The bridge of a field gantry carries a satellite antenna above its centre line, near one end, so that its position is known apart from the towers'. Two posts stand on the bridge's long sides, and this part joins them and holds the antenna.

- Posts: 30 mm square steel tube, centres 455 mm either side of the bridge's middle, tops level
- Antenna: 0.4 kg on a short stem, screwed into a 40 × 100 mm pad, 15 mm thick, welded on top at the middle
- The pad is tapped M10 right through after welding
- A moving cable chain passes below, its top 135 mm under the post tops; keep out of the last 20 mm above it
- Rain, sun and the shaking of a machine on rough lanes
- Needed: 2 a year

An antenna of 0.4 kg hardly loads a beam under a metre long, so the joints set the section. I use the posts' own size, 30 × 30 × 3 mm square tube in S235. It sits flush on the post tops, and its wall is thick enough to weld easily.

The length is 910 + 30 = 940 mm, so the bar covers both posts to their outer faces. It lies wholly above the post tops and takes nothing from the chain's room.

The pad is 10 mm wider than the tube, which leaves a 5 mm ledge on each side for its weld. Its thread is cut right through, so the tap needs somewhere to go: one 12 mm hole in the top wall, at the middle. The bottom wall stays whole. Sawing and one drilled hole are all the work.

Left open, the ends would let rain reach bare steel inside that the paint does not cover. I close each with a push-in plug for 30 × 30 × 3 mm tube, in black polyethylene that stands the sun, fitted after painting. The weld to the post's outer face is ground flush before painting, so that the plug's head seats on the bar's end.

The part in build123d (millimetres):

```python
"""Hoop bar. It lies along z, with one end at z = 0 and its top toward -y."""

from math import cos, radians, sin
from build123d import *

X = Vector(1, 0, 0)
Y = Vector(0, 1, 0)


def box(w, h, wall):
    return {"type": "box", "w": w, "h": h, "wall": wall, "r": 2 * wall}


BRIDGE_W = 880
HOOP = box(30, 30, 3)
HOOP_BAR_L = BRIDGE_W + 2 * HOOP["w"]
UP = (Align.CENTER, Align.CENTER, Align.MIN)


def prism(sketch, z0, z1, plane=Plane.XY, mode=Mode.ADD):
    """A sketch on a plane, from one height over that plane to another."""
    extrude([face.moved(plane.offset(z0).location) for face in sketch.faces()], z1 - z0, dir=plane.z_dir, mode=mode)


def rounds(points, d, z0, z1, plane=Plane.XY, mode=Mode.ADD):
    with Locations(plane):
        with Locations(*[(x, y, min(z0, z1)) for x, y in points]):
            Cylinder(d / 2, abs(z1 - z0), align=UP, mode=mode)


def holes(points, d, z0, z1, plane=Plane.XY):
    rounds(points, d, z0, z1, plane, Mode.SUBTRACT)


def sawn(section, length, mitre=0):
    """A length of stock along z. A mitre leans both ends alike, about y."""
    with BuildSketch() as shape:
        if section["type"] == "tube":
            Circle(section["d"] / 2)
            Circle(section["d"] / 2 - section["wall"], mode=Mode.SUBTRACT)
        elif section["type"] == "box":
            w, h, wall, r = (section[k] for k in ("w", "h", "wall", "r"))
            RectangleRounded(w, h, r)
            RectangleRounded(w - 2 * wall, h - 2 * wall, r - wall, mode=Mode.SUBTRACT)
        else:
            Rectangle(section["w"], section["wall"], align=Align.MIN)
            Rectangle(section["wall"], section["h"], align=Align.MIN)
    spare = 100 if mitre else 0
    prism(shape.sketch, -spare, length + spare)
    if mitre:
        lean = (-sin(radians(mitre)), 0, cos(radians(mitre)))
        split(bisect_by=Plane((0, 0, 0), z_dir=lean), keep=Keep.TOP)
        split(bisect_by=Plane((0, 0, length), z_dir=lean), keep=Keep.BOTTOM)


ACROSS_Y = Plane((0, 0, 0), x_dir=X, z_dir=-Y)  # points are (x, z), heights run along -y

with BuildPart() as p:
    sawn(HOOP, HOOP_BAR_L)  # a push-in plug closes each end after painting
    holes([(0, HOOP_BAR_L / 2)], 12, 0, HOOP["h"], ACROSS_Y)  # the pad's tap runs out here

result = p.part
```
